The swing-up door of a wire feeder is only 1.2 mm sheet, and its quarter-turn latch would flex it at every pull. This piece backs the door behind the latch.

- It lies flat against the inside of the door's lower panel, which is 151 mm wide and 49 mm from bend to edge. The latch's centre is 22 mm below the bend.
- Latch: M16 x 1 body with 12.9 mm of thread under its flange. Its nut is 8 mm thick and 27.7 mm over the corners.
- Two 3 mm rivets, 114 mm apart, 7 mm below the latch's centre. The latch stands 4 mm to one side of their middle.
- Load: a hand's pull on the knob, many times a day, in a dry workshop.
- 200 a year.

A flat strip does this job. I laser-cut it from 1 mm DC01 and zinc plate it, since it is handled and not painted.

It is 126 mm long, so it carries the latch's pull out to both rivets and leaves 6 mm beyond each. It is 28 mm high because the latch nut measures 27.7 over its corners and then bears fully on the strip.

Even if door and strip slide on each other, the strip adds 28 / 49 × (1 / 1.2)³ = 0.33 of the stiffness of the door's lower panel, taken as a flat sheet 49 mm high. The rivets and the clamped latch make them work partly as one, which adds more.

Door and strip together are 2.2 mm, and the nut takes 8, so 2.7 mm of the latch's thread is left over. The latch hole is 16.3 mm, the rivet holes 3.2, and the corners are rounded to 3 mm.

CAD program (CadQuery, mm):

```python
"""Latch plate."""

import cadquery as cq

HINGE_HALF = 63
LEAF_THICK = 1
BUSH_HOLE = 16

LATCH_RIVETS = [(-57, 22 - 29), (57, 22 - 29)]
LATCH_HOLE = (4, 0)

result = (
    cq.Workplane("XY")
    .box(2 * HINGE_HALF, 28, LEAF_THICK, centered=(True, True, False))
    .edges("|Z")
    .fillet(3)
    .faces(">Z")
    .workplane(origin=(0, 0, LEAF_THICK))
    .pushPoints([LATCH_HOLE])
    .hole(BUSH_HOLE + 0.3)
    .pushPoints(LATCH_RIVETS)
    .hole(3.2)
)
```
